- Job: join a robot's screen head to its front column, and carry the screen's computer board.
- Datum: the column's top, on the line of its screws.
- Column: four M6 threads, 50 and 70 mm either side. The head's plastic back cover lies between, with 2.5 mm steel spacers. The screws are driven from straight above, with the screen and the board off.
- A bundle of leads rises through a 19 mm hole on the centre line.
- The screen leans back 23° from vertical.
- Board: 100 x 76 mm, holes on 56 x 60 mm, parallel to the screen, centred 55 mm up and 8 mm ahead.
- Back cover: two screw bosses 90 mm either side, 58 mm up and 5 mm behind, facing the screen.
- Room: 225 mm wide.
- Load: 100 N square to the screen at its upper edge, 182 mm up.
- Dry. 600 a year.

One bend is enough: a foot screwed down on the column, and a plate that rises from its front edge, parallel to the screen. Because the screen leans back, the plate leans over the foot and would block the driver. Two windows of 36 x 44 mm let it through to the four screws.

I use 3 mm DC01, 200 mm wide, laser cut, bent and zinc plated. The load acts about 167 mm above the bend, which makes 16.7 N m. The weakest place is the line of foot screws, where four 6.6 mm holes and the notch for the leads leave 150 mm of width: 16,700 / 224 mm³ = 75 MPa, about half of the steel's least yield.

The notch is 24 mm wide and open to the rear, because the foot ends 7 mm behind the screws' line, within the width of the leads' hole. The board stands on four clinched standoffs, and two 3.4 mm holes take the cover's screws.

The model, in CadQuery:

```python
"""Head bracket. Screwed down on the column; it backs the cover and carries the screen board.

The origin is the middle of the screen's front face, with y up the screen and z out of it; the brief's datum lies at y = -70.3, z = -82.5.
"""

from math import cos, radians, sin, tan
import cadquery as cq

COLUMN_Y = 310
COLUMN_WALL = 2.5
COLUMN_TOP = 1030
HEAD_WALL = 2.5
HEAD_LEAN = 23
HEAD_Y, HEAD_Z = -371, 1127
UPRIGHT_X = 60
UPRIGHT_D = 20
SLOT_PITCH = 20
UPRIGHT_Y = COLUMN_Y + COLUMN_WALL + UPRIGHT_D / 2
SLOT_XS = [s * UPRIGHT_X + t * SLOT_PITCH / 2 for s in (1, -1) for t in (1, -1)]
BRACKET_W, BRACKET_T, BRACKET_HEEL, BRACKET_TOE, BRACKET_L, BRACKET_BOSS = 200, 3, 7, 20, 90, (90, -15)
BRACKET_WINDOW = (36, 44, -21)
BRACKET_NOTCH = 24
NECK_LEAD_D = 19
SCREEN_BOARD_Y = -23
SCREEN_BOARD_SCREWS = (56, 60)
CLEAR = {3: 3.4, 4: 4.5, 5: 5.5, 6: 6.6, 8: 9, 12: 13.5}  # ISO 273 medium clearance holes
CLINCH_HOLE = 4.2  # for M3 self-clinching nuts and standoffs


def grid(w, l, at=(0, 0)):
    """The four corners of a hole pattern."""
    return [(at[0] + s * w / 2, at[1] + t * l / 2) for s in (1, -1) for t in (1, -1)]


def pair(pitch, y=0):
    return [(pitch / 2, y), (-pitch / 2, y)]


def facing(origin, z, x=(1, 0, 0)):
    return cq.Plane(origin, x, z)


HEAD = facing((0, HEAD_Y, HEAD_Z), (0, -cos(radians(HEAD_LEAN)), sin(radians(HEAD_LEAN))))
PLUMB = cq.Vector(0, cos(radians(HEAD_LEAN)), sin(radians(HEAD_LEAN)))  # straight up, in the head's frame
NECK = facing(HEAD.toLocalCoords(cq.Vector(0, -UPRIGHT_Y, COLUMN_TOP)), PLUMB)  # the top of the front column
BRACKET_CORNER = NECK.toWorldCoords((0, -BRACKET_TOE, HEAD_WALL + BRACKET_T / 2))
BRACKET_Z = BRACKET_CORNER.z + BRACKET_T / 2  # front face of the head bracket
BRACKET_BOSSES = pair(2 * BRACKET_BOSS[0], BRACKET_BOSS[1])
SCREEN_BOARD_HOLES = grid(*SCREEN_BOARD_SCREWS, (0, SCREEN_BOARD_Y))

t = BRACKET_T
window_w, window_h, window_y = BRACKET_WINDOW

# the section's sharp corners, outside and inside the bend
mitre = t / 2 / tan(radians(90 - HEAD_LEAN) / 2)
outer = (BRACKET_CORNER.y - mitre, BRACKET_Z)
inner = (BRACKET_CORNER.y + mitre, BRACKET_Z - t)
heel_under = NECK.toWorldCoords((0, BRACKET_HEEL, HEAD_WALL))
heel_over = NECK.toWorldCoords((0, BRACKET_HEEL, HEAD_WALL + t))
end_y = BRACKET_CORNER.y + BRACKET_L

bracket = (
    cq.Workplane("YZ")
    .polyline([
        (heel_under.y, heel_under.z),
        outer,
        (end_y, BRACKET_Z),
        (end_y, BRACKET_Z - t),
        inner,
        (heel_over.y, heel_over.z),
    ])
    .close()
    .extrude(BRACKET_W / 2, both=True)
    .edges(cq.selectors.NearestToPointSelector((0, *inner)))
    .fillet(t)
    .edges(cq.selectors.NearestToPointSelector((0, *outer)))
    .fillet(2 * t)
)

front = cq.Workplane("XY", origin=(0, 0, BRACKET_Z))
# the driver reaches the foot's screws through these
windows = (
    front.pushPoints(pair(2 * UPRIGHT_X, window_y))
    .rect(window_w, window_h)
    .extrude(-t)
    .edges("|Z")
    .fillet(4)
)
bracket = bracket.cut(windows)
for places, d in ((BRACKET_BOSSES, CLEAR[3]), (SCREEN_BOARD_HOLES, CLINCH_HOLE)):
    bracket = bracket.cut(front.pushPoints(places).circle(d / 2).extrude(-t))

foot = cq.Workplane(NECK).workplane(offset=HEAD_WALL)
screws = foot.pushPoints([(x, 0) for x in SLOT_XS]).circle(CLEAR[6] / 2).extrude(t)
notch = (
    foot.center(0, BRACKET_HEEL)
    .rect(BRACKET_NOTCH, 2 * (BRACKET_HEEL + NECK_LEAD_D / 2))
    .extrude(t)
    .edges(cq.selectors.ParallelDirSelector(PLUMB))
    .fillet(5)
)
bracket = bracket.cut(screws).cut(notch)

result = bracket
```
